One table, 100 a year, carries the units of a station that puts inserts into cups. Datum is the turntable's axis at the table's top; x runs right, y to the rear.

- **Four posts below:** x = −126 and 146, y = −135 and 70, tapped M5.
- **Turntable actuator on top:** M5 screws at x = ±45, with 8 mm left for thread.
- **Cup nest on top:** at x = 55, y = −100, tapped M5 from below.
- **Magazine stand on top:** tapped M5 from below at x = −85, y = −8 and 40.
- **Two sensor brackets on top:** M4 at x = −128 and 134, y = ±9.
- **Valve block hanging below:** M5 at x = ±51, y = −90.

Two columns rise behind, with their fronts at y = 95. The gripper presses on the nest with up to 200 N, and the nest may sink 0.2 mm at most. Actuator and nest must sit flat.

All units sit on one flat face, so a plate does the job. It is 6061-T6, 10 mm thick, laser-cut, drilled, tapped and anodised.

The outline reaches 12 mm past the post centres, which makes it 296 by 229 mm. The rear edge then lies at y = 82, 13 mm clear of the columns.

Ten millimetres gives the actuator's screws their full 8 mm of thread. The valve block and the sensor brackets screw into the same plate without nuts. The post screws are countersunk from above, so nothing stands up near the turntable. The nest's screw is countersunk from below, and the magazine stand gets two 5.5 mm clearance holes.

For the sinking I count only a strip 100 mm wide between the posts. With 200 N at 181 and 91 mm from its ends, it bends 200 × 181² × 91² / (3 × 70,000 × 8,333 × 272) = 0.11 mm. The full plate bends less.

CAD program (build123d, mm):

```python
"""Assembly table."""

import math
from collections import namedtuple
from itertools import product as combinations
from build123d import *

def pm(size, middle=0):
    """Both sides of a middle."""
    return middle - size, middle + size


def grid(xs, ys, zs):
    """Every point with one of these x, y and z."""
    return list(combinations(*(v if isinstance(v, (tuple, list)) else (v,) for v in (xs, ys, zs))))


UP = (0, 0, 1)
DOWN = (0, 0, -1)
RIGHT = (1, 0, 0)
BACK = (0, 1, 0)
CLEAR = {3: 3.4, 4: 4.5, 5: 5.5, 6: 6.6, 8: 9, 10: 11}  # ISO 273 clearance holes
SUNK_HEAD = 2.24
Manifold = namedtuple("Manifold", "valves pitch depth height")
MANIFOLDS = {"Large manifold": Manifold(5, 15, 80, 78), "Small manifold": Manifold(6, 15, 60, 28)}
TWIN_STROKES = {"Long": 100, "Short": 70}
ROTARY_SCREWS = 45
ASSEMBLY_POSTS, ASSEMBLY_TABLE_T = ((-126, 146), (-135, 70)), 10
POCKET_R = 55
INSERT_BLOCK = (25, -20, 76)
STAND_T = 10
STAND_SCREWS = (-8, 40)
EYE_X = (-112, 118)
EYE_SCREWS = 9
ASSEMBLY_MANIFOLD = (0, -90)
HIGH = (Align.CENTER, Align.CENTER, Align.MAX)


def facing(point, way):
    """A place at the point whose z looks that way."""
    return Plane(point, x_dir=BACK if abs(Vector(way).X) > 1e-9 else RIGHT, z_dir=way).location


def holes(points, way, diameter, depth):
    """Holes from the points, in a face that looks that way."""
    with Locations([facing(p, way) for p in points]):
        Cylinder(diameter / 2, depth, align=HIGH, mode=Mode.SUBTRACT)


def countersunk(points, way, size, depth):
    """Clearance holes for ISO 10642 heads."""
    with Locations([facing(p, way) for p in points]):
        Cylinder(CLEAR[size] / 2, depth, align=HIGH, mode=Mode.SUBTRACT)
        Cone(size / 2, SUNK_HEAD * size / 2, (SUNK_HEAD - 1) * size / 2, align=HIGH, mode=Mode.SUBTRACT)


def outline(points, radii=0, plane=Plane.XY):
    """A face through the corners, rounded by one radius or by a radius for each."""
    with BuildSketch(plane) as sketch:
        with BuildLine():
            Polyline(*points, close=True)
        make_face()
        for corner, radius in zip(points, radii if isinstance(radii, (tuple, list)) else [radii] * len(points)):
            if radius:
                fillet(sketch.vertices().sort_by_distance((*corner, 0))[0], radius)
    return sketch.sketch


def oblong(x, y, radius=0, plane=Plane.XY):
    """A rectangle between two x and two y of the plane."""
    return outline([(x[0], y[0]), (x[1], y[0]), (x[1], y[1]), (x[0], y[1])], radius, plane)


def slab(x, y, z, radius=3, mode=Mode.ADD):
    """A plate between two x, two y and two z, with round corners."""
    extrude(oblong(x, y, radius, Plane.XY.offset(z[0])), z[1] - z[0], mode=mode)


def manifold_screws(manifold):
    return manifold.valves * manifold.pitch / 2 + 6


def manifold_fixings(name, place):
    return [tuple((place * Pos(x)).position) for x in pm(manifold_screws(MANIFOLDS[name]))]


STAND_X = -POCKET_R - INSERT_BLOCK[0] - STAND_T / 2
NEST_AT = (POCKET_R, -TWIN_STROKES["Long"])


def eye_screws(x, z):
    return grid(x + math.copysign(16, x), pm(EYE_SCREWS), z)


xs, ys = ASSEMBLY_POSTS
with BuildPart() as table:
    slab((xs[0] - 12, xs[1] + 12), (ys[0] - 12, ys[1] + 12), (-ASSEMBLY_TABLE_T, 0))
    countersunk(grid(xs, ys, 0), UP, 5, ASSEMBLY_TABLE_T)
    holes(grid(pm(ROTARY_SCREWS), 0, 0) + manifold_fixings("Small manifold", Pos(ASSEMBLY_MANIFOLD)), UP, 5, ASSEMBLY_TABLE_T)
    holes(grid(STAND_X, STAND_SCREWS, 0), UP, CLEAR[5], ASSEMBLY_TABLE_T)
    countersunk([(*NEST_AT, -ASSEMBLY_TABLE_T)], DOWN, 5, ASSEMBLY_TABLE_T)
    holes([p for x in EYE_X for p in eye_screws(x, 0)], UP, 4, ASSEMBLY_TABLE_T)

result = table.part
```
